Background: in a vehicle's charging rectifier, a protective thyristor takes over if the regulator fails. It then gives off 24 W for as long as the charging station sends. Its heat must reach the housing's wall. Positions count from the centre of the circuit board.

- Wall: painted steel, 2 mm thick, free for 100 mm to either side.
- Board: 150 × 90 mm, parallel to the wall, underside 8 mm from it. Its six posts stand in two rows, 40 mm above and below the centre.
- Thyristor: between wall and board, 4.5 mm thick, with an insulated cooling face and an M4 screw 29 mm left of centre.
- The chip must stay under 125 °C.
- Closed workshop, no fan.
- 30 needed a year, one per vehicle.

Steel spreads heat poorly: 2 mm at 50 W/m·K conducts along its plane as 100, while 3 mm of aluminium at 138 W/m·K gives 414. A flat aluminium plate between thyristor and wall therefore carries the heat outward before it enters the steel.

The gap sets the thickness. With 3 mm of plate and 4.5 mm of thyristor, 0.5 mm is left under the board. The posts set the height: 70 mm fits between their rows. At 180 mm long, it offers the wall 12,600 mm².

It is laser cut from 5052-H32 sheet. Four 4.5 mm holes, 110 × 56 mm apart, clamp it to the wall in thermal paste, and a fifth takes the thyristor's screw. The chip's temperature is estimated at 119 °C. That is a thin margin, still to be tested.

The part in CadQuery (millimetres):

```python
"""Heat spreader."""

import cadquery as cq

SIDES = (-1, 1)
CLEAR = {3: 3.4, 4: 4.5, 5: 5.5, 6: 6.6, 8: 9, 10: 11, 12: 13}  # clearance holes
SPREADER, SPREADER_HOLES = (180, 70, 3), (110, 56)  # behind the board, bedded in thermal paste; it passes the thyristor's heat to the back plate
THYRISTOR_AT = (-29, 0)


def grid(a, b):
    """The corners of a hole pattern a by b."""
    return [(s * a / 2, t * b / 2) for s in SIDES for t in SIDES]


SPREADER_SCREWS = grid(*SPREADER_HOLES) + [THYRISTOR_AT]
size = SPREADER
d = CLEAR[4]
points = SPREADER_SCREWS
r = 4

result = (
    cq.Workplane("XY")
    .box(*size, centered=(True, True, False))
    .edges("|Z")
    .fillet(r)
    .faces(">Z")
    .workplane(origin=(0, 0, size[2]))
    .pushPoints(points)
    .hole(d)
)
```
